Two fingers on a small lift carry a wafer into a gauge, each running in a groove of the gauge's lower plate. Datum with the lift down: z = 0 at the lift yoke's top, y = 0 at the plate's centre, y to the rear.

- Yoke: slot 8.06 mm wide, y −210 to −166, floor at z = −4. Two adjusting screws end at z = −3, at y = −201 and −175. A 4.5 mm hole from below lies between them at y = −188.
- Plate: front edge at y = −160, top at z = 54. Groove 12 mm wide, floor at z = 40.
- The lift rises 2 mm.
- Pads, 6 mm wide and 1 mm thick, at y = ±55; their tops at z = 53.5.
- The wafer weighs 128 g on four pads. Droop at the tip: under 0.1 mm.
- 24 fingers a year.

The finger is an upright with a long arm. The upright stands on the adjusting screws and is pulled down between them by one M4 screw, so height and slope can both be set. It ends at y = −170, 10 mm before the plate.

An 8 mm thickness fills the yoke's slot and leaves 2 mm on each side in the groove. The arm is 11 mm deep. Its top at z = 52.5 puts the pads at the asked height, and 1.5 mm remains under it.

With I = 8 × 11³ / 12 = 887 mm⁴, the 230 mm arm droops about 0.01 mm by its own weight and 0.03 mm under its share of the wafer. Steel would droop no less by its own weight and load the lift more, so 6061-T6 is used.

A 5 mm radius fills the inner corner, and the upright's front slopes back toward the top. The piece is flat, so its outline is milled lying on its side and the thread tapped afterwards.

CAD program (build123d, mm):

```python
"""Tine."""

from functools import cache
from build123d import *

X, Y, Z = Vector(1, 0, 0), Vector(0, 1, 0), Vector(0, 0, 1)
PITCH = {2.5: 0.45, 3: 0.5, 4: 0.7, 5: 0.8, 6: 1, 8: 1.25, 12: 1.75}  # ISO coarse threads
GAUGE_FACE = 1060
REST_HIGH = 0.6
TINE = 8
TINE_DEEP = 11
TINE_PADS = (-55, 55)
TINE_PAD = (6, 1)
TINE_FOOT = (-206, -170)
TINE_SCREW = -188
TINE_SUNK = 3
YOKE_FOOT = 996
YOKE_THICK = 10
CAM_THROW = 1
TRAY_CLEAR = 0.9  # with the cam at its top the wafer, which sags 0.22, rides 0.7 from both the rests and the upper plate
TINE_TOP = GAUGE_FACE + REST_HIGH + TRAY_CLEAR - 2 * CAM_THROW - TINE_PAD[1] - YOKE_FOOT - YOKE_THICK


def face(origin, out=Z, along=None):
    """A work plane that looks along out."""
    out = Vector(out)
    return Plane(origin=origin, x_dir=along if along is not None else (Y if abs(out.X) > 0.9 else X), z_dir=out)


def level(z):
    return Plane.XY.offset(z)


def boss(plane, points, d, height, mode=Mode.ADD):
    with BuildSketch(plane) as circles:
        with Locations(*points):
            Circle(d / 2)
    extrude(circles.sketch, amount=height, mode=mode)


def drill(plane, points, d, depth):
    boss(plane, points, d, -depth, Mode.SUBTRACT)


def tap(plane, points, m, depth):
    """A blind thread, with the tap drill three pitches deeper."""
    drill(plane, points, m, depth)
    drill(plane, points, round(m - PITCH[m] + 0.001, 1), depth + 3 * PITCH[m])


@cache
def make_tine():
    """Drawn on its side: x is the gauge's y from its middle, y the height above the yoke."""
    (front, rear), tip, low = TINE_FOOT, TINE_PADS[1] + 5, TINE_TOP - TINE_DEEP
    with BuildPart() as part:
        with BuildSketch(level(-TINE / 2)):
            Polygon((front, -TINE_SUNK), (rear, -TINE_SUNK), (rear, low), (tip, low), (tip, TINE_TOP), (rear - 16, TINE_TOP), (front, 12), align=None)
            fillet(vertices().sort_by_distance((rear, low))[0], 5)
        extrude(amount=TINE, dir=Z)
        tap(face((0, -TINE_SUNK, 0), -Y), [(TINE_SCREW, 0)], 4, 11)
    return part.part


result = make_tine()
```
